An oil seal at the front of a servo motor needs a hard running track, which the motor's tempered shaft doesn't offer. 4,000 tracks are needed a year.

Stations are in mm from the motor's mounting face, plus toward the motor:
- Shaft seat 27.46 mm across, from −11.5 to a shoulder at 3. A pinion fitted afterwards swells it by up to 0.02 mm.
- Lip seal for a 30 mm track, from −9.5 to −2.5. It is pushed on from the front, over the track's end.
- The front bearing, 30 mm in the bore, begins at 3 and is already in place.
- Up to 4,500 rpm, in gearbox oil at 80 °C. Oil must not creep along the shaft under the track.

At 4,500 rpm the lip rubs at 7.1 m/s, so the track must be hard and ground. I make a separate ring of 16MnCr5, turned from tube, case-hardened over a tough core, and ground inside and out.

It is 30 mm outside, 27.5 mm inside and 14.5 mm long, and fills the seat up to the shoulder. The wall is 1.25 mm. A press fit would stretch so thin a ring, and the pinion would then stretch it further. So the bore is 0.04 mm larger than the seat, and retaining compound fills the gap. The compound also blocks the oil's path underneath. Once cured it hardly yields, so the ring still stretches with the shaft when the pinion goes in, but only by that 0.02 mm. This puts about 150 MPa round the ring (0.02 / 27.5 x 210,000), well below the steel's yield strength.

The front end tapers from 28.8 to 30 mm over 1.5 mm. That alone doesn't save the seal's lip from being cut: the usual lead-in for a 30 mm seal starts at 27.5 mm or less, and here that is the bore, so a full taper would end in a knife edge. The seal must therefore be pushed on over a thin, smooth fitting sleeve that covers the ring's front edge, and is drawn off forward before the pinion is fitted. A 0.3 mm chamfer in the bore clears the corner at the shoulder.

The model, in build123d:

```python
"""Seal sleeve. z = 0 is its front end, at station -11.5; +Z points toward the motor."""

from build123d import *

SEAL_D = 30
FRONT_BEARING_X = 3
SLEEVE_X = -11.5
SLEEVE_BORE = 27.5


def chamfered(corners):
    """The points (diameter, z) of a turned profile from its corners: (diameter, z), or (diameter, z, chamfer)."""
    points = []
    for before, (d, z, *size), after in zip(corners[-1:] + corners[:-1], corners, corners[1:] + corners[:1]):
        ways = [Vector((p[0] - d) / 2, p[1] - z).normalized() * size[0] for p in (before, after)] if size else [Vector()]
        points += [(d + 2 * way.X, z + way.Y) for way in ways]
    return points


def half_section(corners):
    return Plane.XZ * Face(Wire.make_polygon([(d / 2, z) for d, z in chamfered(corners)]))


def sleeve_corners():
    length = FRONT_BEARING_X - SLEEVE_X
    return [(SLEEVE_BORE, 0), (SEAL_D - 1.2, 0), (SEAL_D, 1.5), (SEAL_D, length), (SLEEVE_BORE, length, 0.3)]


with BuildPart() as sleeve:
    revolve(half_section(sleeve_corners()), Axis.Z)

result = sleeve.part
```
